Inside a wide jewelry drawer, the front and back walls need a soft covering that protects the jewelry and hides the wood. The walls are 199 mm long between the drawer's sides. The floor's own covering is already in place, and from its upper face to the drawer's rim is 44.9 mm. Coverings 110 mm long on the two side walls go in afterwards and butt against this one.

On the front wall it must also hide four open holes, 2.3 mm wide, that lie 26.5 mm below the rim. The rim slides close under a shelf, with 1 mm of play at most. Each chest has two such drawers with two of these walls each: 40,000 pieces a year.

Velvet on a paper backing, 1 mm thick in all, is soft on the face and stiff enough to be glued in flat. A steel-rule die cuts it, so it is a plain rectangle with no folds or notches.

It is 199 mm long and fills the wall from side to side; the side coverings then close the corners by butting against it. Its height is 43.9 mm. Standing on the floor's covering, it ends 1 mm below the rim, so the pile doesn't rub on the shelf when the drawer slides. The holes in the front wall lie well inside its area and need no plugs. Front and back walls take the same piece.

The part in FreeCAD (millimetres):

```python
"""Wide wall lining."""

import FreeCAD as App
import Part
from FreeCAD import Vector

CASE_W = 226
BOARD_T = 8
ROW_H = 54
FIT = 0.2  # glue room in a dado or groove
INNER_W = CASE_W - 2 * BOARD_T
PLAY = 0.5
WALL_T = 5
FLOOR_T = 3
LINING_T = 1
GROOVE_LIP = 4
LINING_DROP = 1  # below the drawer's rim
DRAWER_H = ROW_H - 2 * PLAY
WIDE_W = INNER_W - 2 * PLAY
GROOVE_W = FLOOR_T + FIT
GROOVE_Y = -DRAWER_H / 2 + GROOVE_LIP + GROOVE_W / 2
FLOOR_Y = GROOVE_Y + FLOOR_T / 2  # upper face of a drawer's bottom
LINING_H = DRAWER_H / 2 - FLOOR_Y - LINING_T - LINING_DROP
length = WIDE_W - 2 * WALL_T
width = LINING_H

lining = Part.makeBox(length, width, LINING_T, Vector(-length / 2, -width / 2, 0))

result = lining
Part.show(result)
```
